We need the piece that links a joint's reducer to the piece that carries the joint. Start from the reducer's output face. Its output ring is Ø110 mm and takes sixteen M5 cap screws on a Ø100 mm circle, with heads Ø8.5 × 5 mm. A cable tube with a Ø21 mm end is bonded in on the axis and turns with the part.

The next piece ends in a spigot, Ø112 mm less 0.06 mm play and 19 mm long, behind a Ø122 mm shoulder. It has eight tapped M5 holes round it, 9.5 mm from the shoulder, and a 3 mm pin that stands 4 mm out of the shoulder at 58.5 mm radius, midway between two of the holes.

Peak torque is 480 N m, and tilting reaches 385 N m. Keep it short, since its length adds to the arm's. Two go into each robot, 120 a year.

Two round fits must run true to each other, so this is a turned part in 6061, worked from both sides and then drilled.

A 2 mm deep lip, 0.04 mm larger than the Ø110 ring, centres it on the reducer. Sixteen screws pass through a 10 mm floor. At 50 mm radius, 480 N m asks 9.6 kN of friction, or 600 N a screw, which tightened M5 screws of class 12.9 give.

The cup on the other side is 25 mm deep. The spigot takes 19 mm, and the 6 mm left clears the 5 mm screw heads; in a cup less than 24 mm deep it would stand on them. Its wall is 5 mm, enough to sink the eight radial M5 heads flush. The spigot meets the cup at 56 mm radius, so torque puts 480 / 0.056 / 8 = 1.1 kN on each of those, and tilting pulls the worst one with 2 × 385 / 0.056 / 8 = 1.7 kN along the axis. Together that is about 2 kN across the screw, or 140 MPa on its 14.2 mm², which class 10.9 bears easily. A small hole in the rim takes the pin, so the next piece fits at one angle only. The 21.06 mm centre bore leaves room for adhesive.

The part in CadQuery (millimetres):

```python
"""Output flange 32. z = 0 is the reducer's seat on the joint's housing; its output face lies at z = -53, and the cup opens towards -z."""

import cadquery as cq

CLEARANCE = {3: 3.4, 4: 4.5, 5: 5.5, 6: 6.6, 8: 9, 10: 11}
SUNK_HEAD = {4: 9, 5: 11.2, 6: 13.4, 10: 22.4}
LEAD_IN = 0.5
SLIP = 0.04
BOND = 0.06
CUP_WALL = 5
PIN_D = 3
PIN_HOLE = 4.5
LARGE = dict(d=112, length=19, screw=5, count=8, cup=25)
GEAR_PILOT = 2
INNER_SCREWS = 16


def joint_sizes(**given):
    """The sizes of a joint, with the places along its axis that follow from them."""
    j = dict(given)
    j["gear_length"] = j["hat"] + j["race"] + 1 + j["ring"]
    j["rim"] = j["gear_length"] + j["flange"] + j["cup"]["cup"]
    return j


JOINT_32 = joint_sizes(cup=LARGE, flange=10, spline=110, hat=5, race=27, ring=20, inner_circle=100, screw=5, tube=22)


def chamfered(points):
    """A closed half section through (diameter, z) or (diameter, z, chamfer), with the chamfers cut."""
    out = []
    for k, (d, z, *size) in enumerate(points):
        for other in (points[k - 1], points[(k + 1) % len(points)]) if size else ():
            way = cq.Vector((other[0] - d) / 2, other[1] - z, 0).normalized() * size[0]
            out.append((d + 2 * way.x, z + way.y))
        out += [] if size else [(d, z)]
    return out


def spaced(count):
    return [360 / count * (k + 0.5) for k in range(count)]


def cup_holes(body, fit, rim_z):
    """The holes of a cup that goes over the next piece's spigot: countersunk ones for the screws, and one in the rim for the pin."""
    for angle in spaced(fit["count"]):
        seat = (
            cq.Workplane("XY")
            .transformed(rotate=(0, 0, angle))
            .transformed(offset=(fit["d"] / 2 + CUP_WALL, 0, rim_z + fit["length"] / 2), rotate=(0, 90, 0))
        )
        body = body.copyWorkplane(seat).cskHole(CLEARANCE[fit["screw"]], SUNK_HEAD[fit["screw"]], 90, CUP_WALL + 1)
    return (
        body.faces("<Z")
        .workplane(origin=(fit["d"] / 2 + CUP_WALL / 2, 0, rim_z))
        .hole(PIN_D + 0.1, PIN_HOLE)
    )


def flange_profile(j):
    """Cup for the next link, bore for the cable tube, pilot for the circular spline."""
    cup_d, bore, pilot = j["cup"]["d"], j["tube"] - 1 + BOND, j["spline"] + SLIP
    outer, face, rim = cup_d + 2 * CUP_WALL, -j["gear_length"], -j["rim"]
    floor = face - j["flange"]
    return [(bore, floor, LEAD_IN), (cup_d, floor), (cup_d, rim, LEAD_IN), (outer, rim, 0.3), (outer, GEAR_PILOT + face, LEAD_IN),
            (pilot, GEAR_PILOT + face, LEAD_IN), (pilot, face), (bore, face, 0.2)]


j = JOINT_32

flange = (
    cq.Workplane("XZ")
    .polyline([(d / 2, z) for d, z in chamfered(flange_profile(j))])
    .close()
    .revolve(360, (0, 0, 0), (0, 1, 0))
    .copyWorkplane(cq.Workplane("XY", origin=(0, 0, -j["gear_length"])))
    .polarArray(j["inner_circle"] / 2, spaced(INNER_SCREWS)[0], 360, INNER_SCREWS)
    .hole(CLEARANCE[j["screw"]], j["flange"])
)

result = cup_holes(flange, j["cup"], -j["rim"])
```
